Each of a drone's two petrol engines stands clear of its firewall on four legs, which leaves room for the carburettor and exhaust. 320 legs are needed a year.

From the leg's rear end:
- Rear: it bears on an 18 mm steel washer over a rubber bush. An M6 screw comes through and reaches 12.8 mm into the leg.
- Front: the engine's foot, 8 mm thick, bears on it 122 mm ahead. An M6 × 16 screw holds it.
- Leads and hoses pass nearby, so keep within 20 mm diameter.

Each leg takes up to 250 N along its length and 100 N sideways at the engine end. The engine shakes, and its bay is warm. Both screws may be undone at every overhaul.

With 320 a year, the leg should be little more than a cut length of bar. I turn it from 14 mm round 6061-T6, faced to 122 mm. Both ends are drilled and tapped M6, so there is no right or wrong way round.

The threads are 15 mm deep, which clears the 12.8 mm reach of the rear screw. The drill goes four pitches further, so that the tap has room.

Sideways load decides the diameter. If only the rear end held it, 100 N on 122 mm would be 12.2 N m. With the 6 mm thread taken out, the section gives 47 MPa, under a fifth of the yield of 6061-T6. That leaves a wide margin for vibration. The 250 N along the leg adds only 2 MPa. The end also sits wholly on its 18 mm washer.

A leg that is round all along can turn with a screw, and undoing one screw can loosen the other. So I mill two opposite flats at mid-length, 12 mm across and 10 mm long, and a 12 mm open spanner holds the leg there while either screw is turned. The bar is solid there, and even a 12 mm round would see only 39 MPa from the sideways load.

The model, in OpenSCAD:

```openscad
// Engine standoff.

$fn = 96;
eps = 0.01;

STANDOFF_L = 122;

PITCH = 1.0;  // M6

// Tapped along -z, and drilled four pitches further.
module blind_thread(d, depth) {
    core = (d - PITCH) / 2;
    end = -depth - 4 * PITCH;
    rotate_extrude()
        polygon([
            [0, eps], [d / 2, eps], [d / 2, -depth], [core, -depth],
            [core, end], [0.1, end - 0.57 * core], [0, end - 0.57 * core]
        ]);
}

M6_DEPTH = 15;
STANDOFF_D = 14;
STANDOFF_FLATS = [12, 10];  // for a spanner: the size across them, and their length

difference() {
    cylinder(d = STANDOFF_D, h = STANDOFF_L);

    translate([0, 0, STANDOFF_L]) blind_thread(6, M6_DEPTH);
    rotate([180, 0, 0]) blind_thread(6, M6_DEPTH);

    for (hand = [-1, 1])
        translate([0, hand * (STANDOFF_FLATS[0] + STANDOFF_D) / 2, STANDOFF_L / 2])
            cube([STANDOFF_D, STANDOFF_D, STANDOFF_FLATS[1]], center = true);
}
```
